- Adjustable throttle of a hydraulic damper in a prosthetic knee.
- Datum: mouth of a 1 mm seat hole, 1.6 mm deep; distances run outward from it.
- The damper's body is tapped M4 × 0.5 from 1.9 to 6.0 mm, then bored 6 mm as far as 9.4 mm.
- Oil at up to 90 bar surrounds the needle just outside the seat and must not leak past it to the outside. The seal is a 4.5 × 1 mm O-ring.
- A spindle with a 2.02 mm hexagon, 2 mm long, is pressed into the outer end; its shoulder rests 9.05 mm from the datum when shut.
- Lift is 1 mm, or two turns. Normal settings are ¾ to 1½ turns; at full lift the seat must be clear, for filling.
- Needed: 1,000 a year.

Fine control comes from a slim cone, 4° to each side. One turn lifts it 0.5 mm and opens a gap of 0.5 × tan 4° = 0.035 mm round the seat. The tip reaches 0.75 mm into the hole, so it still throttles up to 1½ turns; the last half turn draws it clear for filling.

Cone, thread and seal groove are turned from 303 stainless in one chucking, which keeps the cone true to its thread. The 5.95 mm head has a groove with a 4.5 mm root, which leaves the 1 mm cord 0.75 mm of room, a 25% squeeze. Oil pushes the needle outward with 9 MPa × 28.3 mm² = 254 N, taken by 2.65 mm of thread. A 0.9 mm relief ends the thread at the head. The 2 mm hexagon socket is broached 2.2 mm deep over a drilled hole, and grips the spindle by 0.02 mm.

The part in FreeCAD (millimetres):

```python
"""Needle."""

import math
import FreeCAD as App
import Part
from FreeCAD import Vector

RUN = 0.05
EDGE = 0.3
THIN_GROOVE_W = 1.3
NEEDLE_GROOVE = 4.5
SEAT_Y = 11.1
SEAT_D = 1
NEEDLE_THREAD = 4
NEEDLE_CONE = 4
NEEDLE_TIP = 0.75
NEEDLE_THREAD_Y = 13.7
NEEDLE_RELIEF = (0.9, 3.3)
NEEDLE_HEAD_Y = (17.25, 20.15)
NEEDLE_BORE = 6
NEEDLE_KEY, NEEDLE_DRILL = (2, 2.2), 2.7  # the spindle's hexagon
NEEDLE_SEAL_Y = sum(NEEDLE_HEAD_Y) / 2


def turned(section):
    """Revolves a half section, drawn as (radius, z), about z."""
    points = [Vector(r, 0, z) for r, z in section]
    face = Part.Face(Part.makePolygon(points + points[:1]))
    return face.revolve(Vector(0, 0, 0), Vector(0, 0, 1), 360)


def hole(top, d, depth):
    """A hole down from top, which ends in the drill's cone."""
    return turned([(0, top), (0, top - depth - 0.3 * d), (d / 2, top - depth), (d / 2, top)])


def groove(r, z, width, root):
    """Corners of a groove at z, in a half section that runs upward."""
    return [(r, z - width / 2), (root / 2, z - width / 2), (root / 2, z + width / 2), (r, z + width / 2)]


def needle_section():
    """As shut; z runs outward, and the brief's datum, the mouth of the seat hole, lies at z = SEAT_Y = 11.1."""
    slope, thread, head = math.tan(math.radians(NEEDLE_CONE)), NEEDLE_THREAD / 2, (NEEDLE_BORE - RUN) / 2
    (width, root), (inner, outer) = NEEDLE_RELIEF, NEEDLE_HEAD_Y
    cone = [(SEAT_D / 2 + (y - SEAT_Y) * slope, y) for y in (SEAT_Y - NEEDLE_TIP, NEEDLE_THREAD_Y)]
    return [(0, SEAT_Y - NEEDLE_TIP), *cone, (thread - EDGE, NEEDLE_THREAD_Y), (thread, NEEDLE_THREAD_Y + EDGE),
            (thread, inner - width), (root / 2, inner - width), (root / 2, inner),
            (head, inner), *groove(head, NEEDLE_SEAL_Y, THIN_GROOVE_W, NEEDLE_GROOVE), (head, outer), (0, outer)]


def socket(key, top, depth):
    """A hexagon socket, key across its flats, with a corner on +x."""
    r = key / 2 / math.cos(math.radians(30))
    points = [Vector(r * math.cos(math.radians(a)), r * math.sin(math.radians(a)), top) for a in range(0, 360, 60)]
    return Part.Face(Part.makePolygon(points + points[:1])).extrude(Vector(0, 0, -depth))


needle = turned(needle_section())
needle = needle.cut(hole(NEEDLE_HEAD_Y[1], NEEDLE_KEY[0], NEEDLE_DRILL))
needle = needle.cut(socket(NEEDLE_KEY[0], NEEDLE_HEAD_Y[1], NEEDLE_KEY[1]))

result = needle
Part.show(result)
```
